- The job: a cross beam behind the knees of a studio desk that carries two rack dividers and passes leads to three bays.
- Datum: x from centre, y back from the desk's front edge, z from the floor.
- Side boards at x = ±753 have connector bolts at y = 567, z = 616 and 680, for housings 24 mm in, and 8 mm dowels at z = 552 and 648.
- Dividers at x = ±254 bear on its front face at y = 558 and sit on its top edge at z = 722. Each has a connector at z = 616 and dowels at z = 552 and 680.
- Rack units slide in above it, sloping down 31° to the rear; their underside passes y = 576 at z = 722.5.
- The sides' faces reach down to z = 496 here.
- Load: 314 N from each divider.
- One mains plug, 40 mm across, must pass into each bay (centres x = 0 and ±508).
- 600 a year.

Two loads of 314 N, each 499 mm from an end, call for depth rather than thickness. I stand an 18 mm board on edge and use nearly all the height there is, from z = 510 to 722. With a 50 mm hole at mid-span the stress is about 1.8 MPa, which is low for MDF, so plywood would gain nothing.

It is melamine-faced MDF, cut to 1506 × 209 mm and banded top and bottom to 212. The band's 1 mm edge radius helps the units clear the rear top corner, by 0.8 mm.

Three 50 mm cable holes, one per bay, let the plug through. They lie at z = 665, which leaves 30.5 mm of board above them.

Each end has two 15 mm cam bores, 24 mm in, and holes for two dowels. The dividers' bolts go into threaded inserts. All face holes are made from the front, in one set-up, and only the ends need the boring jig.

CAD program (CadQuery, mm):

```python
"""Apron, drawn flat about its middle, which stands at x = 0, y = 567, z = 616 in the desk.

Here y points up the board and z to the desk's front.
"""

import cadquery as cq

THIN = 18
BAND = 1.5
BAY = 490
BAY_PITCH = BAY + THIN
INSIDE = 3 * BAY + 2 * THIN  # between the black sides
APRON_W, APRON_Z = 212, 616  # its top, 1 mm under the lowest U, rests a loose unit
CABLE_HOLE, CABLE_Z = 50, 665  # passes a mains plug through the apron in each bay
CAM_EDGE = 24
CAM_BORE, CAM_WAY = (15, 13.5), (8, CAM_EDGE)
DOWEL_D, DOWEL_L, DOWEL_GRIP, DOWEL_ROOM = 8, 30, 11.5, 0.5
DOWEL_FACE, DOWEL_EDGE = (DOWEL_D, DOWEL_GRIP + DOWEL_ROOM), (DOWEL_D, DOWEL_L - DOWEL_GRIP + DOWEL_ROOM)
INSERT_PILOT = (8.5, 14)
APRON_FITTINGS = (0, 64), (-64, 32)
DIVIDER_SPUR_FITTINGS = (0,), (-64, 64)

length = INSIDE
width = APRON_W

cams, dowels = APRON_FITTINGS
spur_cams, spur_dowels = DIVIDER_SPUR_FITTINGS
cam_x = length / 2 - CAM_EDGE
divider_x = BAY_PITCH / 2


def end_holes(spots, d, depth):
    """Holes drilled into the left end, at the given heights up the board."""
    return (
        cq.Workplane("YZ", origin=(-length / 2, 0, 0))
        .pushPoints([(y, 0) for y in spots])
        .circle(d / 2)
        .extrude(depth)
    )


cam_ways = end_holes(cams, *CAM_WAY)
edge_dowels = end_holes(dowels, *DOWEL_EDGE)

result = (
    cq.Workplane("XY")
    .box(length, width - 2 * BAND, THIN)
    .faces(">Z")
    .workplane()
    # cams at both ends
    .pushPoints([(x, y) for x in (-cam_x, cam_x) for y in cams])
    .hole(*CAM_BORE)
    # inserts and dowels for the dividers
    .pushPoints([(x, y) for x in (-divider_x, divider_x) for y in spur_cams])
    .hole(*INSERT_PILOT)
    .pushPoints([(x, y) for x in (-divider_x, divider_x) for y in spur_dowels])
    .hole(*DOWEL_FACE)
    # cable holes
    .pushPoints([(bay * BAY_PITCH, CABLE_Z - APRON_Z) for bay in (-1, 0, 1)])
    .hole(CABLE_HOLE)
    # cam ways and dowels in the ends
    .cut(cam_ways)
    .cut(cam_ways.mirror("YZ"))
    .cut(edge_dowels)
    .cut(edge_dowels.mirror("YZ"))
)
```
